The wet end of a slurry pump hangs on a column tube, 76 mm outside and 70 mm inside, and this flange joins the tube's top to the bearing housing above, in splash water. The housing's lower face is Ø134 with four M8 threads, 12 mm deep, on a 114 mm circle; in its middle lies a loose seal carrier whose Ø71 collar is flush with that face and must be held up, and whose Ø59.7 pilot stands 4 mm below it and must set the column true to the shaft. A Ø55 rubber slinger, already on the shaft, has to pass through at assembly; debris in the impeller can push with 202 N sideways, 232 mm below the housing, and 200 flanges are needed a year.

One plain ring does three jobs: it carries the column, centres it and holds the seal carrier in. It is laser-cut from 6 mm stainless 304, which welds to the column tube and stands the splash.

The 60 mm bore fits the carrier's Ø59.7 pilot, and a mandrel through the same bore lines the flange up for welding. It lets the Ø55 slinger through with 2.5 mm all round, yet covers the rim of the Ø71 collar and so keeps the carrier up. The 6 mm thickness takes in the whole 4 mm pilot.

Outside it matches the housing at Ø134. Four Ø9 holes on the 114 mm circle leave the bolts' heads about 11 mm clear of the tube. In the worst direction two opposite bolts take the push: 202 N × 232 mm / 114 mm = 410 N, little for an M8.

CAD program (OpenSCAD, mm):

```openscad
// Column flange.

$fn = 192;

HOUSING_FLANGE = 134;
HOUSING_BOLTS = 114;
CARRIER_PILOT = 60;
COLUMN_FLANGE_T = 6;
CLEAR_M8 = 9;

// Holes on a circle.
module ring(diameter, count, start = 45) {
    for (k = [0 : count - 1])
        rotate(start + k * 360 / count)
            translate([diameter / 2, 0])
                children();
}

linear_extrude(COLUMN_FLANGE_T)
    difference() {
        circle(d = HOUSING_FLANGE);
        circle(d = CARRIER_PILOT);
        ring(HOUSING_BOLTS, 4)
            circle(d = CLEAR_M8);
    }
```
